Each of two winches in a walking suit's back pack winds a cord that pulls the wearer's leg straight. The housing joins gearhead, drum and mounting plate. Datum: drum axis and housing underside; x backward, z up, in mm.

- Plate: face at x −29.5, four M4 screws at y ±21, z 6 and 33, reaching 7.5 in.
- Gearhead above: face at z 39.3, 42 diameter, pilot 28 × 2, four M3 threads on a 36 circle.
- Upper drum bearing: 28 outside, z 30 to 37. The lower one sits in a cap with a spigot 44 × 6, held by four M3 screws on a 50 circle.
- Drum guard: 43.6 outside, up to z 26.8. It slides in from below; two ears at x −19.7 to −10.3, z 6.2 to 8.5, reach out to y ±24 in the cord's slot and keep it from turning.
- Cord: leaves along y at x −16, between z 8.5 and 25; to the left on one winch, to the right on the other.
- Load: 500 N in the cord.
- Room: the next winch's axis is 58 away; a wall stands at x 32.
- 300 a year.

Bearing seat, cap register and gearhead pilot must share one axis, and 500 N must reach the plate without the drum tilting. That calls for a stiff metal block, milled from 6061-T6. Seat and register are cut from below in one set-up.

The cord acts 13.5 mm from the plate, a moment of 6.75 N m. Over screws 42 mm apart, that adds 80 N to each of two.

The 44 mm pocket takes guard and drum. Above it, the 28.02 mm seat lets the bearing slide in, and the gearhead's pilot closes it. The gearhead's screws go in from inside the pocket, in a ring 3 mm deep for their heads.

The round side is 56 mm in diameter up to z 13, where the cap's tapped holes need metal, and 50 mm above. The mounting face is relieved by 5 mm between the screw rows, so it bears on two feet. The cord's slot runs through both sides, so one housing serves left and right.

The model, in build123d:

```python
"""Winch housing."""

import math
from build123d import *

CARRIER_X = 109
CARRIER_T = 2.5
PLATE_T = 4
DECK = CARRIER_X + CARRIER_T
WINCH_DECK = DECK + PLATE_T
WINCH_X = WINCH_DECK + 29.5
HOUSING_W, HOUSING_H, POCKET_D, POCKET_H, HEAD_ROOM_D, CORD_SLOT = 56, 39.3, 44, 30, 43, (-20, -10, 25)
MOUNT_HOLES = ((-21, 6), (21, 6), (-21, 33), (21, 33))
CAP_PCD = 50
GEAR_PCD = 36
BACK_RELIEF = (5, 12, 27)  # depth, from, to
WAIST_D, WAIST_FROM = 50, 13  # above the cap's screws, the housing's round side is thinner
DRUM_BEARING = (15, 19.2, 28, 7)
SEAT_PLAY = 0.02
SEAT_LEAD = 0.8
GUARD_TOP = 27
UP = (Align.CENTER, Align.CENTER, Align.MIN)


def sin(degrees):
    return math.sin(math.radians(degrees))


def cos(degrees):
    return math.cos(math.radians(degrees))


def polar(radius, degrees):
    return radius * cos(degrees), radius * sin(degrees)


def block(place, xs, ys, zs, radius=0, mode=Mode.ADD):
    """A block between the given limits, its upright edges rounded."""
    with BuildPart() as part:
        with BuildSketch(Plane.XY.offset(zs[0])):
            with Locations((sum(xs) / 2, sum(ys) / 2)):
                RectangleRounded(xs[1] - xs[0], ys[1] - ys[0], radius) if radius else Rectangle(xs[1] - xs[0], ys[1] - ys[0])
        extrude(amount=zs[1] - zs[0])
    return add(place * part.part, mode=mode)


def peg(places, d, zs, mode=Mode.ADD):
    """A round boss or hole along each place's z."""
    with Locations(*[place * Pos(0, 0, zs[0]) for place in (places if isinstance(places, list) else [places])]):
        Cylinder(d / 2, zs[1] - zs[0], align=UP, mode=mode)


def both(size):
    return -size / 2, size / 2


def turned(profile):
    """A piece of revolution about z from its half section (radius, height)."""
    with BuildPart() as part:
        with BuildSketch(Plane.XZ):
            Polygon(*profile, align=None)
        revolve(axis=Axis.Z)
    return part.part


CAP_HOLES = [polar(CAP_PCD / 2, angle) for angle in range(0, 360, 90)]
GEAR_HOLES = [polar(GEAR_PCD / 2, angle) for angle in range(45, 360, 90)]
CAP_TAP, CAP_DRILL, MOUNT_TAP, MOUNT_DRILL = 8, 10, 9, 13


def tapped_hole(d, core, tap, drill):
    """A blind tapped hole down from the origin, ending in the drill's point."""
    return turned([(0, 0), (d / 2, 0), (d / 2, -tap), (core / 2, -tap), (core / 2, -drill), (0, -drill - core / 2 * math.tan(math.radians(20)))])


back, bore = WINCH_DECK - WINCH_X, (DRUM_BEARING[2] + SEAT_PLAY) / 2
with BuildPart() as part:
    with BuildSketch():
        Circle(HOUSING_W / 2)
        Rectangle(-back, HOUSING_W, align=(Align.MAX, Align.CENTER))
    extrude(amount=WAIST_FROM)
    with BuildSketch():
        Circle(WAIST_D / 2)
        Rectangle(-back, WAIST_D, align=(Align.MAX, Align.CENTER))
    extrude(amount=HOUSING_H)
    add(turned([(0, 0), (POCKET_D / 2 + 0.4, 0), (POCKET_D / 2, 0.4), (POCKET_D / 2, GUARD_TOP), (HEAD_ROOM_D / 2, GUARD_TOP), (HEAD_ROOM_D / 2, POCKET_H),
                (bore + SEAT_LEAD, POCKET_H), (bore, POCKET_H + SEAT_LEAD), (bore, HOUSING_H - 0.4), (bore + 0.4, HOUSING_H), (0, HOUSING_H)]), mode=Mode.SUBTRACT)
    block(Pos(), CORD_SLOT[:2], both(HOUSING_W + 2), (0, CORD_SLOT[2]), mode=Mode.SUBTRACT)
    block(Pos(back, 0, 0), (-1, BACK_RELIEF[0]), both(HOUSING_W + 2), BACK_RELIEF[1:], mode=Mode.SUBTRACT)
    peg([Pos(*p) for p in GEAR_HOLES], 3.4, (POCKET_H, HOUSING_H), Mode.SUBTRACT)
    for p in CAP_HOLES:
        add(Pos(*p) * Rot(180, 0, 0) * tapped_hole(3, 2.5, CAP_TAP, CAP_DRILL), mode=Mode.SUBTRACT)
    for y, z in MOUNT_HOLES:
        add(Pos(back, y, z) * Rot(0, -90, 0) * tapped_hole(4, 3.3, MOUNT_TAP, MOUNT_DRILL), mode=Mode.SUBTRACT)

result = part.part
```
